We need the body of a four-port spool valve, 20,000 a year. Datum: centre of the mounting face, x along the spool, z up.

- Subplate: M5 x 45 screws at (21.5, ±15.5) and (-19, ±16.25), reaching 7.5 mm into it. Ports P (0, 10.4), A (8.8, 0), B (-8.7, 0), T (0, -10.4), 7.5 mm at most, with O-rings 8.8 x 1.9.
- Spool: hardened steel, 12 mm, axis at z = 27. Lands 7.4 mm wide at x = ±9; overlap 1.2 mm at every edge; stroke ±2.6.
- Star washers, 14.5 mm across, seat at x = ±21.5.
- Solenoid tubes: M20 x 1, noses to x = ±22.3, collars seated at x = ±32.5, O-ring 18 x 2 under each collar.
- 3 mm spring pins, 5 mm deep in the end faces, at (y 18.5, z 12) on +x and (y -18.5, z 12) on -x.
- Nameplate, 0.5 mm, on top: M3 x 6 screws at (±24.5, 0).

P, A and B see 315 bar, T 160 bar. Flow is 40 L/min of mineral oil. Neighbouring valves stand at 50 mm pitch.

The passages decide the process. Five ring galleries and a link between the two outer tank rings can't be drilled without plugs, so I sand cast the body in GJL-300 round a core. Iron also grows with heat much like the steel spool, which keeps the fit.

The A and B galleries are 5 mm wide, so a 7.4 mm land overlaps 1.2 mm each side. All galleries are 20 mm across with 2 mm core radii. That leaves 13 mm of iron to the sides and top of a 46 x 50 mm section, less beside the screw holes, and 4 mm between bodies at the 50 mm pitch. The tank bridge, 4.5 x 9 mm, runs beside the A and B drillings, and T opens into it.

Machining then does the fits: a honed bore, washer seats, a relief where each tube thread runs out, and a 15 degree taper that leads the tube's O-ring in. Port seats are 1.4 mm deep, so the 1.9 mm rings stand 0.5 mm proud. Screw heads sink into counterbores from z = 37.5.

CAD program (CadQuery, mm):

```python
"""Body."""

from math import radians, tan
import cadquery as cq

EDGE = 0.4  # chamfer of turned edges
BODY_L, BODY_W, BODY_H, BODY_EDGE = 65, 46, 50, 0.5
FACE_AT, AXIS_Z = BODY_L / 2, 27
BOLTS = [(21.5, -15.5), (21.5, 15.5), (-19, 16.25), (-19, -16.25)]  # ISO 4401-03
BOLT_D, BOLT_HEAD_D, BOLT_GRIP = 5.5, 9.5, 37.5  # for ISO 4762 M5 x 45
PORTS = {"P": (0, 10.4), "A": (8.8, 0), "B": (-8.7, 0), "T": (0, -10.4)}  # ISO 4401-03
PORT_D, PORT_DEPTH = 6.5, {"P": 29, "A": 19.5, "B": 19.5, "T": 9}
PORT_SEAT_D = 12.5
PORT_SEAT_H = 1.4
PANEL, PANEL_Z, PANEL_DEPTH = 14, 14, 1.2
BORE, GALLERY_D, GALLERY_W, GALLERY_PITCH = 12, 20, 5, 9  # galleries B, P and A
TANK_AT, TANK_W = 17.5, 4.5  # the two tank galleries
BRIDGE_Y, BRIDGE_Z, BRIDGE_H, CORE_R = -10, 6, 9, 2  # passage that joins them
SEAT_AT, RELIEF_D, RELIEF_W = 21.5, 20.3, 1.5  # washer seat, and the relief that the tube's thread runs out in
TUBE_D = 20
TUBE_SEAT_D = 21.7
TUBE_SEAT_L = 2.5
TUBE_SEAT_ANGLE = 15
TUBE_SEAT_END = TUBE_SEAT_D - 2 * TUBE_SEAT_L * tan(radians(TUBE_SEAT_ANGLE))
DOWEL_D = 3
DOWEL_IN = 5
DOWEL_YZ = (18.5, -15)
PLATE_SCREWS = [(-24.5, 0), (24.5, 0)]
PLATE_TAP_DEPTH, PLATE_DRILL_DEPTH = 6.5, 8
M3 = 3
M3_CORE = 2.5


def drilled(d, depth):
    """A blind hole along z that ends in a 140 degree point."""
    return (
        cq.Workplane("XZ")
        .polyline([(0, 0), (d / 2, 0), (d / 2, depth), (0, depth + d / 2 * tan(radians(20)))])
        .close()
        .revolve(360, (0, 0, 0), (0, 1, 0))
    )


def galleries():
    """The cored rooms of the body: five rings round the bore, and the bridge between the outer two."""
    bend = -BRIDGE_Y
    path = (
        cq.Workplane("XY")
        .moveTo(-TANK_AT, 1)
        .lineTo(-TANK_AT, BRIDGE_Y + bend)
        .tangentArcPoint((-TANK_AT + bend, BRIDGE_Y), relative=False)
        .lineTo(TANK_AT - bend, BRIDGE_Y)
        .tangentArcPoint((TANK_AT, BRIDGE_Y + bend), relative=False)
        .lineTo(TANK_AT, 1)
    )
    rooms = (
        cq.Workplane("XZ", origin=(-TANK_AT, 1, BRIDGE_Z + BRIDGE_H / 2))
        .sketch()
        .rect(TANK_W, BRIDGE_H)
        .vertices()
        .fillet(CORE_R)
        .finalize()
        .sweep(path)
    )
    leg = (
        cq.Workplane("XY")
        .box(TANK_W, BRIDGE_H + 1.5, AXIS_Z - BRIDGE_Z, centered=(True, True, False))
        .edges()
        .fillet(CORE_R)
    )
    for x in (-TANK_AT, TANK_AT):
        rooms = rooms.union(leg.translate((x, 0, BRIDGE_Z)))
    rings = [(x, GALLERY_W) for x in (-GALLERY_PITCH, 0, GALLERY_PITCH)]
    rings += [(x, TANK_W) for x in (-TANK_AT, TANK_AT)]
    for x, width in rings:
        ring = (
            cq.Workplane("ZY", origin=(x, 0, AXIS_Z))
            .cylinder(width, GALLERY_D / 2)
            .edges("%CIRCLE")
            .fillet(CORE_R)
        )
        rooms = rooms.union(ring)
    return rooms


def side_panel():
    """The sunk panel that marks the tank side."""
    return (
        cq.Workplane("ZX", origin=(0, -BODY_W / 2, PANEL_Z))
        .sketch()
        .rect(PANEL, PANEL)
        .vertices()
        .fillet(1)
        .finalize()
        .extrude(PANEL_DEPTH, taper=10)
    )


def bore():
    """One half of the bore, with the seat of its tube."""
    return (
        cq.Workplane("XZ", origin=(0, 0, AXIS_Z))
        .polyline([
            (0, 0),
            (0, BORE / 2),
            (SEAT_AT - EDGE, BORE / 2),
            (SEAT_AT, BORE / 2 + EDGE),
            (SEAT_AT, RELIEF_D / 2),
            (SEAT_AT + RELIEF_W, RELIEF_D / 2),
            (SEAT_AT + RELIEF_W, TUBE_D / 2),
            (FACE_AT - TUBE_SEAT_L, TUBE_D / 2),
            (FACE_AT - TUBE_SEAT_L, TUBE_SEAT_END / 2),
            (FACE_AT, TUBE_SEAT_D / 2),
            (FACE_AT, 0),
        ])
        .close()
        .revolve(360, (0, 0, 0), (1, 0, 0))
    )


body = (
    cq.Workplane("XY")
    .box(BODY_L, BODY_W, BODY_H, centered=(True, True, False))
    .edges("|X")
    .chamfer(BODY_EDGE)
    .cut(galleries())
    .cut(side_panel())
)

dowel_hole = (
    drilled(DOWEL_D, DOWEL_IN)
    .rotate((0, 0, 0), (0, 1, 0), -90)
    .translate((FACE_AT, DOWEL_YZ[0], AXIS_Z + DOWEL_YZ[1]))
)
for tool in (bore(), dowel_hole):
    body = body.cut(tool).cut(tool.rotate((0, 0, 0), (0, 0, 1), 180))

for port, (x, y) in PORTS.items():
    body = body.cut(drilled(PORT_D, PORT_DEPTH[port]).translate((x, y, 0)))
body = body.cut(
    cq.Workplane("XY").pushPoints(list(PORTS.values())).circle(PORT_SEAT_D / 2).extrude(PORT_SEAT_H)
)

body = (
    body.faces(">Z")
    .workplane(origin=(0, 0, BODY_H))
    .pushPoints(BOLTS)
    .cboreHole(BOLT_D, BOLT_HEAD_D, BODY_H - BOLT_GRIP)
)

body = (
    body.faces(">Z")
    .workplane(origin=(0, 0, BODY_H))
    .pushPoints(PLATE_SCREWS)
    .hole(M3, PLATE_TAP_DEPTH)
)
core_hole = drilled(M3_CORE, PLATE_DRILL_DEPTH).rotate((0, 0, 0), (1, 0, 0), 180)
for x, y in PLATE_SCREWS:
    body = body.cut(core_hole.translate((x, y, BODY_H)))

result = body
```
